- Joins a cabin door's lug to a fixed hinge block; two pins to a door, four doors to a robot, 16,000 a year.
- Datum: the lug's free face, with the pin running from there into the block.
- Lug: 4.4 mm thick, 14 mm across, with an 8 mm hole. It holds a plastic bush of 6 mm bore whose 1 mm flange faces the block.
- Block: 24 mm long, bore 6 mm. The whole stack is 29.4 mm at the lower hinge and 29.9 mm at the upper one.
- The door swings 100 degrees and must come off for repair with hand tools. Its weight rests on the lower bush flange, not on the pin.
- Someone pulling at a locked door loads the lower pin with about 300 N across, at the middle of the lug.
- Wiped with wet cloths.

Wet wiping and a running surface point to stainless steel, and 303 turns quickly, which counts at 16,000 a year. The pin comes off the bar complete and is then passivated.

The shank is 5.95 mm, so it runs in the 6 mm bores without reaming by hand. The pull bends it between lug and block: 300 N × 3.2 mm = 960 N mm on 20.7 mm³, about 46 MPa.

A clip makes the door removable, so the pin has a head at one end and a groove for a standard 5 mm retaining ring at the other. From head to groove I set 30.1 mm. That leaves 0.7 mm of play at the lower hinge and 0.2 mm at the upper one, and one length serves both. The head is 9 mm wide and 1.5 mm thick: it covers the 8 mm hole by only 0.5 mm all round, enough because it carries no weight. The tip is chamfered to find the bush.

CAD program (CadQuery, mm):

```python
"""Hinge pin."""

import cadquery as cq

HINGE_PIN_D = 6
BLOCK_H = 24
EAR_T = 4.4


def turned(profile):
    """Revolves (diameter, z) corners about z."""
    return cq.Workplane("XZ").polyline([(d / 2, z) for d, z in profile]).close().revolve(360, (0, 0, 0), (0, 1, 0))


def clevis_pin(d, head, grip, groove, end):
    """Profile of a headed pin, from under its head toward +z, with a DIN 6799 groove (diameter, width) after grip."""
    tip = grip + groove[1] + end
    return [(0, -head[1]), (head[0] - 0.6, -head[1]), (head[0], 0.3 - head[1]), (head[0], 0), (d, 0), (d, grip), (groove[0], grip),
            (groove[0], grip + groove[1]), (d, grip + groove[1]), (d, tip - 0.5), (d - 1, tip), (0, tip)]


HINGE_GRIP = EAR_T + BLOCK_H + 1.7
HINGE_PIN = clevis_pin(HINGE_PIN_D - 0.05, (9, 1.5), HINGE_GRIP, (5, 0.75), 1.5)

result = turned(HINGE_PIN)
```
